Close the front of a camera housing that rides on a robot arm outdoors. The housing is a box 84 mm wide and 62 mm high outside, with 8 mm corners and 3 mm walls, open at the front. Its lens is 32 mm across, centred 25 mm above the underside, and stands 2 mm out of the front plane. Each side wall has a window 12 mm high at mid height, from 19.8 to 26 mm behind the front. The camera goes in and out this way, so the front must come off by hand, without tools, and must not shade the lens. It carries only its own weight. Two are needed each year.

Removal by hand means hooks instead of screws. Two arms, 10 mm wide and 1.5 mm thick, reach back along the side walls and catch in the windows. A fingernail pressed into each window frees them.

Each hook overlaps the wall by 0.8 mm. Over 17 mm of free length the strain is 1.5 × 1.5 × 0.8 / 17² = 0.6%, which PA12 stands repeatedly. A spigot 3 mm deep, with 0.3 mm of play all round, centres the front in the box, so the hooks only hold it.

The face follows the housing's outline and is 8 mm thick. A 5 mm deep recess leaves a rim round it as a small hood. The nearest edge lies 20 mm below the lens's axis and 6 mm ahead of the glass, about 73° off axis from the middle of the glass, but only 34° from its lower edge, 16 mm down. So the hood is sure to clear only a view that reaches no more than 34° below the axis. The lens passes a 34 mm hole, whose front edge stands 1 mm outside the glass and 1 mm ahead of it, so on every side it can shade a view that reaches beyond 45° off axis, and the picture's corners reach furthest. Check the lens's angle of view, downward and to the corners, before printing: if it reaches more than 34° down, the rim below the lens must go; if the corners lie beyond 45°, the hole's front edge must get a bevel 1 mm deep and 2 mm wide, which moves that limit to atan(3/1) = 72°. Hooks, spigot and hood come out as one powder print.

CAD program (OpenSCAD, mm):

```openscad
// Camera bezel. x = -90 is the housing's front plane, and the camera looks toward -x; z = 0 is the housing's underside.

$fn = 96;

eps = 0.01;
SIDES = [-1, 1];
CAMERA_W = 84;
CAMERA_H = 62;
CAMERA_FRONT = 90;
CAMERA_WALL = 3;
BEZEL_CATCH = -70;  // two hooks, pressed in through the housing's sides to free the camera

side = CAMERA_W / 2 - CAMERA_WALL - 0.3;
spigot_h = CAMERA_H - CAMERA_W + 2 * side;

hook = [
    [-CAMERA_FRONT, side - 1.5],
    [BEZEL_CATCH + 4, side - 1.5],
    [BEZEL_CATCH + 4, side - 0.3],
    [BEZEL_CATCH + 0.8, side + 1.1],
    [BEZEL_CATCH, side + 1.1],
    [BEZEL_CATCH, side],
    [-CAMERA_FRONT, side]
];

module rounded_rectangle(w, h, r) {
    offset(r = r)
        square([w - 2 * r, h - 2 * r], center = true);
}

// Extrudes a profile toward +x from the given x, centred on the camera's face.
module from_x(x, length) {
    translate([x, 0, CAMERA_H / 2])
        rotate([90, 0, 90])
            linear_extrude(height = length)
                children();
}

module bezel() {
    difference() {
        from_x(-CAMERA_FRONT - 8, 8)
            rounded_rectangle(CAMERA_W, CAMERA_H, 8);
        from_x(-CAMERA_FRONT - 8 - eps, 5 + eps)
            rounded_rectangle(CAMERA_W - 10, CAMERA_H - 10, 4);
        translate([-CAMERA_FRONT + eps, 0, 25])
            rotate([0, -90, 0])
                cylinder(r = 17, h = 8 + 2 * eps);
    }
}

module spigot() {
    from_x(-CAMERA_FRONT - eps, 3 + eps)
        difference() {
            rounded_rectangle(2 * side, spigot_h, 4.7);
            rounded_rectangle(2 * side - 3, spigot_h - 3, 3.2);
        }
}

module hooks() {
    for (s = SIDES)
        translate([0, 0, CAMERA_H / 2])
            linear_extrude(height = 10, center = true)
                polygon([for (p = hook) [p[0], s * p[1]]]);
}

union() {
    bezel();
    spigot();
    hooks();
}
```
